Each of an aircraft's two landing legs plugs into a socket in a pocket of the hull, and crews pull it out by hand, without tools, to pack. Origin: middle of the edge where the pocket's roof meets its inboard wall; x outboard, z up, in mm.

The pocket is 72 wide, and its wall leans 0.6° outboard toward the roof. M4 screws come through the roof at x = 6.7 and 27.3, y = ±29, and M4 screws pass the wall at y = ±18.5, z = −7. The leg is a carbon tube, 28 outside with a 1.5 wall. Its axis meets the roof's plane at x = 15.8 and runs down and outward, 21.5° from upright. The tube ends 15 short of that plane and has a 5.8 cross hole, along y, 38 from its end.

A hard landing pushes up with 195 N at x = 166, z = −382. No rattle is allowed. Mud, rain, −20 to +40 °C; 2,000 a year.

A landing bends the leg outward: 195 N × 126 mm is 25 N·m at the socket's mouth. The tube therefore sits 51 mm deep in a barrel of 36 mm, with walls of about 3.5 mm. Moulded PA6-GF30 gives barrel and sloping head in one piece.

Four ribs in the bore centre the tube. A 2 mm slit runs 37 mm up the inboard side. Two bosses, 43 mm over their ends, stand at the tube's cross hole, one with a 5.1 mm hole and one for an M5 insert. A thumb screw through both locks the leg and draws the slit shut, so nothing rattles.

The head fills the pocket's corner and is 70 mm wide. About the roof screws the landing makes 29 N·m. Their two rows are 20.6 mm apart, so each screw sees about 0.7 kN if the wall screws give no help. Four ribs back each 4 mm ear, and the 7.4 mm cells between them keep M4 nuts from turning.

The part in CadQuery (millimetres):

```python
"""Leg socket."""

import math
import cadquery as cq

TUBE_D = 28
M4_CLEAR = 4.5
M5_INSERT = 6
HULL_WALL = 2.5
LOWER_Z = 404
SKID_X = 249.5
SKID_Z = 19
SPLAY = 21.5
LEG_TO = 396
SOCKET_FROM = 345
SOCKET_D = 36
LOCK_S = 358
LOCK_Y = 21.5
LOCK_HOLE = 5.1
SLIT_W, SLIT_TO = 2, 382
POCKET_X, POCKET_W, POCKET_Z = 83, 72, LOWER_Z - HULL_WALL  # the socket's pocket in the hull
HEAD_X, HEAD_W, HEAD_H, HEAD_T = 117, 47, 13.5, 4
SIDE_SCREW_Y, SIDE_SCREW_Z = 18.5, 394.5
HEAD_CELLS, CELL_W = (89.7, 100, 110.3), 7.4  # four ribs carry each ear, and the cells between them hold the nuts
LEG_SCREWS = [(x, y) for x in HEAD_CELLS[::2] for y in (-29, 29)]


def tan(degrees):
    return math.tan(math.radians(degrees))


def block(*rows):
    """A drafted block through rows of (z, x0, x1, y0, y1)."""
    wires = [
        cq.Wire.makePolygon([(x0, y0, z), (x1, y0, z), (x1, y1, z), (x0, y1, z)], close=True)
        for z, x0, x1, y0, y1 in rows
    ]
    return cq.Workplane(obj=cq.Solid.makeLoft(wires, True))


def turned(*outline):
    """A solid of revolution from points (radius, place along the axis)."""
    return cq.Workplane("XZ").polyline(outline).close().revolve(360, (0, 0, 0), (0, 1, 0))


LEG = cq.Location((SKID_X, 0, SKID_Z), (0, 1, 0), -SPLAY)  # z runs up the right leg
UPRIGHT = LEG.inverse  # the fuselage's axes, seen from the leg


def upright(body):
    """Brings a body from the fuselage's axes to the leg's."""
    return cq.Workplane(obj=body.val().moved(UPRIGHT))


def socket_bore():
    """Takes the 28 mm leg between four ribs; its inboard wall is slit."""
    r = TUBE_D / 2
    rib = block(
        (SOCKET_FROM, r + 0.7, r + 2, -1.2, 1.2),
        (SOCKET_FROM + 2, r + 0.05, r + 2, -1.2, 1.2),
        (LEG_TO, r + 0.05, r + 2, -1.7, 1.7),
    )
    bore = turned(
        (0, SOCKET_FROM - 1),
        (r + 1.9, SOCKET_FROM - 1),
        (r + 0.65, SOCKET_FROM + 0.5),
        (r + 0.15, LEG_TO),
        (0, LEG_TO),
    )
    for angle in (45, 135, 225, 315):
        bore = bore.cut(rib.rotate((0, 0, 0), (0, 0, 1), angle))
    slit = block(
        (SOCKET_FROM - 1, -SOCKET_D / 2 - 2, 0, -SLIT_W / 2 - 0.35, SLIT_W / 2 + 0.35),
        (SLIT_TO, -SOCKET_D / 2 - 2, 0, -SLIT_W / 2, SLIT_W / 2),
    )
    return bore.union(slit)


def socket_hollow():
    """Cores the head from above."""
    return cq.Workplane(
        obj=cq.Solid.makeCone(TUBE_D / 2 - 1, (TUBE_D - 1) / 2, 27, cq.Vector(0, 0, LEG_TO + 3), cq.Vector(0, 0, 1))
    )


def socket_moulding():
    half, low, reach = HEAD_W / 2, POCKET_Z - HEAD_H, POCKET_W / 2 - 1
    head = (
        cq.Workplane("YZ")
        .workplane(offset=POCKET_X - 0.1)
        .polyline([
            (-reach, POCKET_Z),
            (-reach, POCKET_Z - HEAD_T - 1),
            (-half, low),
            (0, low - 0.5),
            (half, low),
            (reach, POCKET_Z - HEAD_T - 1),
            (reach, POCKET_Z),
        ])
        .close()
        .extrude(HEAD_X - POCKET_X + 0.1)
    )
    for side in (-1, 1):
        inward = cq.Plane(origin=(0, side * reach, POCKET_Z - HEAD_T), xDir=(side, 0, 0), normal=(0, -side, 0))
        for high, end in ((6.4, 8), (HEAD_H, half + 0.5)):
            cells = (
                cq.Workplane(inward)
                .pushPoints([(side * x, -high / 2) for x in HEAD_CELLS])
                .rect(CELL_W, high)
                .extrude(reach - end, taper=0.6)
            )
            head = head.cut(cells)

    part = (
        cq.Workplane("XY", origin=(0, 0, SOCKET_FROM))
        .circle(SOCKET_D / 2)
        .extrude(LEG_TO + 6 - SOCKET_FROM)
    )
    part = part.union(cq.Workplane("XY", origin=(0, 0, LEG_TO + 6)).circle(SOCKET_D / 2 - 2).extrude(19))
    part = part.union(cq.Workplane("XZ", origin=(0, 0, LOCK_S)).circle(6.2).extrude(LOCK_Y, both=True, taper=1))
    part = part.union(upright(head))
    pocket = block(
        (300, POCKET_X - (POCKET_Z - 300) * tan(0.6), 170, -40, 40),
        (POCKET_Z, POCKET_X, 170, -40, 40),
    )
    part = part.intersect(upright(pocket)).cut(socket_bore()).cut(socket_hollow())
    for y, d in ((-LOCK_Y, LOCK_HOLE), (LOCK_Y, M5_INSERT)):
        part = part.cut(cq.Workplane("XZ", origin=(0, 0, LOCK_S)).circle(d / 2).extrude(-y))
    return part


def make_leg_socket():
    """In the leg's axes: z runs up the leg from the point where a landing pushes, and the brief's origin lies at x = -14.7, z = 416.9. The holes of the head are drilled."""
    side_holes = (
        cq.Workplane("YZ")
        .workplane(offset=POCKET_X - 1)
        .pushPoints([(-SIDE_SCREW_Y, SIDE_SCREW_Z), (SIDE_SCREW_Y, SIDE_SCREW_Z)])
        .circle(M4_CLEAR / 2)
        .extrude(HEAD_X - POCKET_X + 2)
    )
    leg_holes = (
        cq.Workplane("XY", origin=(0, 0, POCKET_Z - 6))
        .pushPoints(LEG_SCREWS)
        .circle(M4_CLEAR / 2)
        .extrude(7)
    )
    return socket_moulding().cut(upright(side_holes)).cut(upright(leg_holes))


result = make_leg_socket()
```
